Upper housing of a child's infrared remote, which looks like a wedge of cheese; 200,000 a year. It will be dropped indoors.

Datum: x across, y from base to tip, z up from the back. The remote may be 20 thick.
- Lower housing: meets it at z 1.2, on a rounded triangle 54 long and 50 wide. A lip stands 1.65 inside that edge.
- Screws: three, 1.7 x 6, tapping, from the back, at (±18.7, 10.2) and (4.8, 35). They clamp a board with its top at z 10.6.
- Two rocking keys: 21.6 and 18.4 long, centred at (-5.2, 26.4) and (7.3, 21.1), turned 64.5° and -24.5°. Their 1.2 trunnions lie at z 15, held at -3.3 and 5.2, and at -4.1 and 4.9, from centre.
- 3 mm lamps: one through the face at y 39.4, one out of the tip at z 6.
- Knob: 2 mm, sliding 2 mm in the left side, near (-13.5, 32.4), z 7.6.

The lower housing meets it at z 1.2, so this is one deep cup from there to 17.5, and no seam crosses the cheese's sides. It is moulded in yellow ABS, which is tough, with 1.5 mm walls. The sides lean by 2.5° so that such a deep piece leaves the mould.

Cheese holes are round bites in the edges and shallow dimples. Behind each bite the inside swells, to keep 1.4 mm of wall.

- Three bosses, 3.5 mm across, reach down to the board, with pilot holes of 1.35, 5 mm deep.
- The keys' openings follow their outlines with a gap of 0.2. Beside each, two small forks hang from the face, open toward the back, so the keys are simply laid in.
- The knob's slot lies across the pull, and a slide forms it, with the dimple beside it. The tip's 3.1 hole points another way and is drilled, which saves a second slide.

The part in CadQuery (millimetres):

```python
"""Top case."""

import cadquery as cq
from math import acos, asin, atan2, cos, degrees, hypot, pi, radians, sin, tan

BOSS_DRAFT = 0.6
WALL = 1  # of the lower housing, between a screw's head and the board
RIB = 1.1  # thickness of the forks
SCREW_L = 6
PILOT_D = 1.35
BOSS_D = 3.5
BOARD_T = 0.8
CHANNEL_SWITCH = (8.6, 4.4, 4.5, 2, 2)
SLIDE_TRAVEL = 2
LED_D = 3
CHEESE_L = 54
CHEESE_W = 50
CHEESE_T = 17.5
TIP_R = 3.4
CORNER_R = 6.3
CORNER_Y = 9.2
CHEESE_DRAFT = 2.5
EDGE_R = 2.4
CASE_WALL = 1.5
BACK_T = 1.2
FACE_Z = CHEESE_T - CASE_WALL
SIDE_ANGLE = degrees(atan2(CHEESE_L - TIP_R - CORNER_Y, CHEESE_W / 2 - CORNER_R) - asin((CORNER_R - TIP_R) / hypot(CHEESE_L - TIP_R - CORNER_Y, CHEESE_W / 2 - CORNER_R)))
FACE_DIMPLES = [(0, 8.5, 2.4, 0.3), (-14.5, 7.6, 4.4, 0.6), (15, 12, 2, 0.2), (6, 14, 1.6, 0.2)]  # x, y, diameter, depth
EDGE_BITES = [(10, 0.2, 19.6, 5), (-17.6, 25.2, 19, 5.2), (8, 42.4, 18.4, 3.8), (21.6, 17.6, 18.8, 4.4), (-16.4, 1.6, 17.6, 3)]  # x, y, z, radius
BITE_BLEND = 1
SIDE_DIMPLE = (34.5, 11.5, 3, 0.4)  # along the left side, z, diameter, depth
LAMP_Y = 39.4
EMITTER_Z = 6
EMITTER_HOLE = 3.1
CHANNEL_ALONG = 22.3  # along the left side
CHANNEL_NUB = 2
DRIVE_ROCKER = dict(
    at=(-5.2, 26.4), angle=64.5,
    lobes=[(-6.4, 0, 4.4), (-1.9, -3.9, -1.3), (1.6, -3.6, -1.3), (6.4, 0, 4.4), (2.7, 4.9, -1.3), (-0.4, 0.9, 3.4), (-3.3, 5, -1.3)],
    forks=(-3.3, 5.2))
TURN_ROCKER = dict(
    at=(7.3, 21.1), angle=-24.5,
    lobes=[(-5, 0, 4.2), (0.5, -3.3, -1.3), (5, 0.1, 4.2), (-1, 9.9, -6)],
    forks=(-4.1, 4.9))
ROCKER_GAP = 0.2
PIVOT_Z = FACE_Z - 1
TRUNNION_D = 1.2
FORK = (3.4, RIB, 1.7)
REMOTE_BOARD_Z = 9.8
REMOTE_BOARD_TOP = REMOTE_BOARD_Z + BOARD_T
CASE_SCREWS = [(-18.7, 10.2), (18.7, 10.2), (4.8, 35)]


def lean(height, draft):
    return height * tan(radians(draft))


def belt(circles, grow=0):
    """The outline that runs anticlockwise round circles (x, y, radius), grown by so much all round."""
    rings = [(x, y, r + grow) for x, y, r in circles]
    normals = []
    for (xa, ya, ra), (xb, yb, rb) in zip(rings, rings[1:] + rings[:1]):
        reach = (ra - rb) / hypot(xb - xa, yb - ya)
        normals.append(atan2(yb - ya, xb - xa) - acos(round(reach) if abs(reach) > 1 - 1e-9 else reach))

    def on_ring(ring, angle):
        x, y, r = ring
        return (x + r * cos(angle), y + r * sin(angle))

    outline = cq.Workplane("XY").moveTo(*on_ring(rings[0], normals[-1]))
    for k, ring in enumerate(rings):
        before, after = normals[k - 1], normals[k]
        turn = (after - before) % (2 * pi) - (2 * pi if ring[2] < 0 else 0)
        end = on_ring(ring, after)
        outline = outline.threePointArc(on_ring(ring, before + turn / 2), end)
        following = on_ring(rings[(k + 1) % len(rings)], after)
        if hypot(following[0] - end[0], following[1] - end[1]) > 1e-5:
            outline = outline.lineTo(*following)
    return outline.close()


def dimple_radius(diameter, depth):
    return (diameter**2 / 4 + depth**2) / (2 * depth)


def cheese_outline(grow=0):
    x = CHEESE_W / 2 - CORNER_R
    bow = (x * x + CORNER_Y**2 - CORNER_R**2) / (2 * (CORNER_Y - CORNER_R))
    return belt([(0, bow, bow), (x, CORNER_Y, CORNER_R), (0, CHEESE_L - TIP_R, TIP_R), (-x, CORNER_Y, CORNER_R)], grow)


LEFT_WALL = (CHEESE_L - TIP_R) * cos(radians(SIDE_ANGLE)) + TIP_R
CHANNEL_Z = REMOTE_BOARD_Z - CHANNEL_SWITCH[1] / 2


def left_side(shape):
    """Turns a shape so that x runs along the remote's left side toward the tip, y out through it."""
    return shape.rotate((0, 0, 0), (0, 0, 1), SIDE_ANGLE)


def left_wall(z):
    return LEFT_WALL - lean(z - BACK_T, CHEESE_DRAFT)


def rocker_place(rocker, z, shape):
    return shape.rotate((0, 0, 0), (0, 0, 1), rocker["angle"]).translate((*rocker["at"], z))


def cheese_body(grow, top, edge_r):
    return (
        cheese_outline(grow)
        .extrude(top - BACK_T, taper=CHEESE_DRAFT)
        .translate((0, 0, BACK_T))
        .faces(">Z").edges().fillet(edge_r)
    )


def top_case_room():
    """The hollow of the top case: it keeps a wall behind each bite, and leaves bosses and forks standing."""
    room = cheese_body(-CASE_WALL, FACE_Z, EDGE_R - CASE_WALL)
    for x, y, z, r in EDGE_BITES:
        room = room.cut(cq.Workplane("XY").sphere(r + 1.4).translate((x, y, z)))

    screws = cq.Workplane("XY", origin=(0, 0, REMOTE_BOARD_TOP)).pushPoints(CASE_SCREWS)
    room = room.cut(screws.circle(BOSS_D / 2).extrude(FACE_Z - REMOTE_BOARD_TOP, taper=-BOSS_DRAFT))
    # cored holes for the tapping screws
    screws = cq.Workplane("XY", origin=(0, 0, REMOTE_BOARD_TOP)).pushPoints(CASE_SCREWS)
    room = room.union(screws.circle(PILOT_D / 2).extrude(SCREW_L - WALL, taper=BOSS_DRAFT))

    slot_r = TRUNNION_D / 2 + 0.08
    for rocker in (DRIVE_ROCKER, TURN_ROCKER):
        for y in rocker["forks"]:
            fork = cq.Workplane("XY").box(*FORK).translate((0, y, -FORK[2] / 2))
            room = room.cut(rocker_place(rocker, FACE_Z, fork))
        for y in rocker["forks"]:
            slot = (
                cq.Workplane("XZ", origin=(0, y, 0))
                .moveTo(-slot_r, 0)
                .threePointArc((0, slot_r), (slot_r, 0))
                .lineTo(slot_r, -FORK[2])
                .lineTo(-slot_r, -FORK[2])
                .close()
                .extrude(FORK[1] / 2, both=True)
            )
            room = room.union(rocker_place(rocker, PIVOT_Z, slot))
    return room


def channel_slot():
    return left_side(
        cq.Workplane("XZ", origin=(CHANNEL_ALONG, LEFT_WALL, CHANNEL_Z))
        .slot2D(SLIDE_TRAVEL - 0.1 + CHANNEL_NUB + 0.2, CHANNEL_NUB + 0.2)
        .extrude(1.5 * CASE_WALL, both=True)
    )


def on_sphere(edge, centre, r):
    return all(abs((edge.positionAt(t) - centre).Length - r) < 0.01 for t in (0, 0.3, 0.5, 0.8, 1))


def make_top_case():
    case = cheese_body(0, CHEESE_T, EDGE_R)
    for x, y, z, r in EDGE_BITES:
        bite = (
            cq.Workplane("XY")
            .sphere(r)
            .rotate((0, 0, 0), (0, 0, 1), degrees(atan2(y - CHEESE_L / 2, x)))
            .translate((x, y, z))
        )
        centre = cq.Vector(x, y, z)
        case = case.cut(bite)
        case = case.edges().filter(lambda e: on_sphere(e, centre, r)).fillet(BITE_BLEND)
    for x, y, d, depth in FACE_DIMPLES:
        r = dimple_radius(d, depth)
        dimple = cq.Workplane("XY").sphere(r).rotate((0, 0, 0), (1, 0, 0), 90)
        case = case.cut(dimple.translate((x, y, CHEESE_T - depth + r)))

    case = case.cut(top_case_room())
    for rocker in (DRIVE_ROCKER, TURN_ROCKER):
        opening = belt(rocker["lobes"], ROCKER_GAP).extrude(CASE_WALL)
        case = case.cut(rocker_place(rocker, FACE_Z, opening))
    case = case.cut(cq.Workplane("XY", origin=(0, LAMP_Y, FACE_Z)).circle(LED_D / 2 + 0.05).extrude(CASE_WALL))
    case = case.cut(channel_slot())

    along, z, d, depth = SIDE_DIMPLE
    r = dimple_radius(d, depth)
    case = case.cut(left_side(cq.Workplane("XY").sphere(r).translate((along, left_wall(z) - depth + r, z))))

    emitter = cq.Workplane("XZ", origin=(0, CHEESE_L - 1.2, EMITTER_Z)).circle(EMITTER_HOLE / 2).extrude(2, both=True)
    return case.cut(emitter)


result = make_top_case()
```
